Each of a gauge's two millimetre counters has a shaft that brings in the drive and carries three digit wheels, which turn freely on it in 2.15 mm bores. Measured from the outer face of the frame's left wall, the walls lie at 0 to 1.3 mm and 30.2 to 31.5 mm, with 2.05 mm holes. An input gear at 1.3 to 5.0 mm must turn with the shaft; its 1.97 mm bore has a flat 0.7 mm from the axis. A worm gear with a 1.98 mm bore sits at 31.85 to 39.05 mm. The shaft goes in from the right, through the wheels. Resetting pushes on the wheels with up to 6 N. It runs unoiled; 6,000 a year.

The shaft is threaded through everything from one side, so it can't have a shoulder: one diameter, 2 mm, from end to end. I cut it from stainless 303 rod, chamfer both ends and mill one flat.

With 6 N in the middle of the 28.9 mm span, the bending moment is 6 x 28.9 / 4 = 43 N·mm and the stress 43 / 0.785 = 55 MPa. It bows about 0.02 mm, which the wheels' loose bores don't notice.

The flat lies 0.7 mm from the axis and runs 5.2 mm in from the left end, through the wall and the whole input gear. It has to reach the end, since the shaft enters the gear that way. The 39.05 mm length ends flush with the worm gear, which is pressed on over a knurl.

CAD program (CadQuery, mm):

```python
"""Wheel shaft. A flat carries the input gear; the other end is knurled for the worm gear."""

from math import cos, radians
import cadquery as cq


class Gear:
    def __init__(self, module, teeth, shift=0, helix=0):
        self.module = module
        self.teeth = teeth
        self.shift = shift
        self.helix = helix

    @property
    def r(self):
        return self.module * self.teeth / 2 / cos(radians(self.helix))

    @property
    def d(self):
        return 2 * (self.r + self.module * (1 + self.shift))


COLUMN_X = 16
PINION = Gear(0.5, 12, 0.3)
RACK_R = 7
PINION_X = COLUMN_X - RACK_R - PINION.r - PINION.shift * PINION.module
LARGE_GEAR, WORM_PINION = Gear(0.4, 95), Gear(0.4, 24)
WORM_GEAR = Gear(0.5, 21, helix=45)
WORM_X = -PINION_X - LARGE_GEAR.r - WORM_PINION.r
WORM_BLANK = [(6, 3.2), (WORM_GEAR.d, 4)]
AXLE_D = 2
AXLE_FLAT = 0.7
FLAT_L = 5.2
FRAME_X = -65.4
FRAME_T = 1.3
AXLE_L = WORM_X + WORM_BLANK[1][1] / 2 - FRAME_X + FRAME_T


shaft = (
    cq.Workplane("XY")
    .circle(AXLE_D / 2)
    .extrude(AXLE_L)
    .faces("<Z or >Z")
    .edges()
    .chamfer(0.2)
)
flat = (
    cq.Workplane("XY")
    .box(1, AXLE_D, 2 * FLAT_L, centered=(False, True, True))
    .translate((AXLE_FLAT, 0, 0))
)

result = shaft.cut(flat)
```
